The user cranks a small machine table by this grip, which must spin freely in the hand at up to two turns a second. It runs on a fixed shoulder screw that stands out of the handwheel's face, with a shoulder 8 mm in diameter and 50 mm long. The screw's head is 13 mm across and 5.5 mm high, and must not press into the palm. At the wheel end the grip turns against a 12 mm washer. The hand pushes with up to 30 N, often oily or wet with coolant. One goes on each table, so 1,500 a year.

The grip has to turn on the screw's shoulder and hide its head. It is 57 mm long with an 8.2 mm bore. A 13.2 mm counterbore, 7.3 mm deep at the outer end, takes the head and leaves it more than 1 mm below the end face. The running length is 49.7 mm on a 50 mm shoulder, so 0.3 mm of end play remains when the screw is tight.

Outside, it swells from 12.5 mm at the wheel to 15.8 mm two thirds of the way out, which keeps fingers from sliding off. The end is 15.4 mm across, which leaves a 1.1 mm wall round the screw's head.

The whole form is round, so it is turned from free-cutting steel bar and chrome-plated against coolant and sweat.

CAD program (CadQuery, mm):

```python
"""Handle."""

import cadquery as cq

EDGE = 0.5
HANDLE_D, HANDLE_L = (12.5, 15.8, 15.4), 57
AXLE_D = 8
AXLE_L = 50
AXLE_HEAD = (13, 5.5)

root, belly, end = (d / 2 for d in HANDLE_D)
handle = (
    cq.Workplane("XZ")
    .moveTo(root, 0)
    .threePointArc((belly, HANDLE_L * 2 / 3), (end, HANDLE_L))
    .lineTo(0, HANDLE_L)
    .lineTo(0, 0)
    .close()
    .revolve(360, (0, 0, 0), (0, 1, 0))
    .faces(">Z")
    .edges()
    .chamfer(EDGE)
    .faces(">Z")
    .workplane(origin=(0, 0, HANDLE_L))
    .cboreHole(AXLE_D + 0.2, AXLE_HEAD[0] + 0.2, HANDLE_L - AXLE_L + 0.3)
)

result = handle
```
